A manipulator's arm swings on an upright hinge sleeve, 90 across, that stands beside a column tube 190 across. Their axes are 175 apart. A cap on top of the column already holds the sleeve's upper end; your part ties sleeve to column lower down, at two heights. The lower one works against the cap, 175 above it, and the arm brings 4.4 kN m in any direction over its swing: 25 kN, pushing, pulling or sideways. The joint is permanent. Keep its ends off the places where the column and sleeve walls would be pulled straight outward. A strut of the arm passes round the hinge's axis at a radius of 185. 240 a year.

The force is 25 kN in the part's own plane, so a flat plate that lies in that plane does the job. I cut it by laser from 10 mm S355, with both hollows in the outline, so it needs no fitting before it is welded.

Toward the column it opens to 170 across, and its horns reach round to the tube's flanks. The welds then end where they pull along the wall and not straight out of it. On the other side it reaches half way round the sleeve, for the same reason.

Between the two the sides taper. Just clear of the column, the plate is about 143 wide. A sideways 25 kN acts 80 mm beyond that and bends it to 2.0 kN m / 34.3 cm³ = 58 MPa. The farthest corner lies 157 from the hinge's axis, so the strut passes it.

The part in FreeCAD (millimetres):

```python
"""Hinge saddle."""

import math
import FreeCAD as App
import Part
from FreeCAD import Vector

COLUMN_D = 190
RIB = 10  # gussets, cap and saddles
HINGE_OUT = 175
SADDLE_ROOT = 170
A1_SLEEVE = 90


def saddle_outline():
    """From the column to the swing sleeve, coped half way round the sleeve."""
    root = math.sqrt(COLUMN_D**2 - SADDLE_ROOT**2) / 2
    side = [(root, SADDLE_ROOT / 2), (root + 6, SADDLE_ROOT / 2), (HINGE_OUT, A1_SLEEVE / 2 + 4), (HINGE_OUT, A1_SLEEVE / 2)]
    lower = [Vector(x, -y, 0) for x, y in side]
    upper = [Vector(x, y, 0) for x, y in side[::-1]]
    sleeve = Part.Arc(lower[-1], Vector(HINGE_OUT - A1_SLEEVE / 2, 0, 0), upper[0])
    column = Part.Arc(upper[-1], Vector(COLUMN_D / 2, 0, 0), lower[0])
    edges = [
        *Part.makePolygon(lower).Edges,
        sleeve.toShape(),
        *Part.makePolygon(upper).Edges,
        column.toShape(),
    ]
    return Part.Face(Part.Wire(edges))


saddle = saddle_outline().extrude(Vector(0, 0, RIB))

result = saddle
Part.show(result)
```
